On the left side of a drone's camera arch, this plate holds the servo that tilts the camera through a toothed belt. Heights count from the tilt axis. The arch's two plates are 2 mm thick with inner faces 28 mm apart, and have upright slots, 9.6 x 2.2 with round ends, centred at 38 and 62; a bearing block fills the space below 21. The servo's shaft stands at 60, its 40.5 x 20 body is centred 10 mm lower, and its ears lie on the plate's outer face, with M2.5 holes 48 mm apart in height and 10 mm across. Its lead leaves the body's upper end in a 4 mm grommet, which stands out 2.05 mm and stays outside the plate. The belt needs 1.5 mm of adjustment in centre distance and pulls with up to 63 N. One goes into each of 200 aircraft a year.

Belt pull runs parallel to the plate, so a flat piece of 2 mm phenolic laminate, locked between the arch plates, is stiff where it matters. It is routed in one pass, without bends or brackets.

Four tabs, 8 mm high and 2 mm long, enter the arch's slots and end flush with its outer faces. Once the arch is screwed together the plate can't leave, so it needs no screws of its own. Beside each tab the cutter runs out in a small round relief, which lets the shoulders seat square against the arch.

The body is 28 mm wide and runs from 21.5 to 78, just clear of the bearing block. The servo's opening is 20.5 mm wide, which leaves 3.75 mm strips on both sides, and 2.55 mm at the reliefs.

For belt tension the opening is 42.6 mm long, and the screw holes are slots that run into it. The servo can slide 1.6 mm before its four screws are tightened, so no idler is needed.

The model, in build123d:

```python
"""Servo plate. y is the height, and y = 0 lies 100 above the tilt axis; z = 0 is the outer face."""

from build123d import *

M25_CLEAR = 2.7
PLATE = 2
ARCH_GAP = 28
CUTTER_CORNER = 1.2
TAB = 8
SERVO_LENGTH = 40.5
SERVO_WIDTH = 20
SERVO_OFFSET = 10
EAR_HOLES = (48, 10)
SERVO_PLAY = 0.5
SERVO_LEAD = (-12.3, 0, -20)
GROMMET = 4
TILT_DROP = 100
BELT_CENTRES = 60
BELT_SETTING = 1.6  # the tilt servo slides so far in its plate to tension the belt
SERVO_PLATE_SPAN = (-22, -78.5)
SERVO_PLATE_TABS = (-38, -62)
CUT = Mode.SUBTRACT


def servo_screws():
    return [(SERVO_OFFSET + x * EAR_HOLES[0] / 2, y * EAR_HOLES[1] / 2) for x in (-1, 1) for y in (-1, 1)]


def servo_cutout(slide=0):
    """For a servo that slides, the screw holes are slots that run into the opening.

    The notch in the opening's end lets a lead's grommet through where a servo goes in lead end first. This one goes in shaft first and leaves it empty.
    """
    with BuildSketch() as cutout:
        with Locations((SERVO_OFFSET, 0)):
            RectangleRounded(SERVO_LENGTH + SERVO_PLAY + slide, SERVO_WIDTH + SERVO_PLAY, CUTTER_CORNER)
        RectangleRounded(SERVO_PLAY + slide - 2 * SERVO_LEAD[0], GROMMET + SERVO_PLAY, CUTTER_CORNER)
        if slide:
            with Locations((SERVO_OFFSET, 0)), GridLocations(0, EAR_HOLES[1], 1, 2):
                SlotCenterToCenter(EAR_HOLES[0] + slide, M25_CLEAR)
        else:
            with Locations(*servo_screws()):
                Circle(M25_CLEAR / 2)
    return cutout.sketch


def tabbed_outline(span, tabs):
    """A plate that stands between the arches on four tabs, with the cutter's run-out beside each."""
    top, low = span
    with BuildSketch() as plate:
        with Locations((0, (top + low) / 2)):
            Rectangle(ARCH_GAP, top - low)
        with Locations(*[(0, z) for z in tabs]):
            Rectangle(ARCH_GAP + 2 * PLATE, TAB)
            with GridLocations(ARCH_GAP, TAB + 2 * CUTTER_CORNER, 2, 2):
                Circle(CUTTER_CORNER, mode=CUT)
    return plate.sketch


with BuildPart() as plate:
    with BuildSketch():
        add(tabbed_outline(SERVO_PLATE_SPAN, SERVO_PLATE_TABS))
        with Locations(Pos(0, BELT_CENTRES - TILT_DROP) * Rot(0, 0, -90)):
            add(servo_cutout(BELT_SETTING), mode=CUT)
    extrude(amount=PLATE)

result = plate.part
```
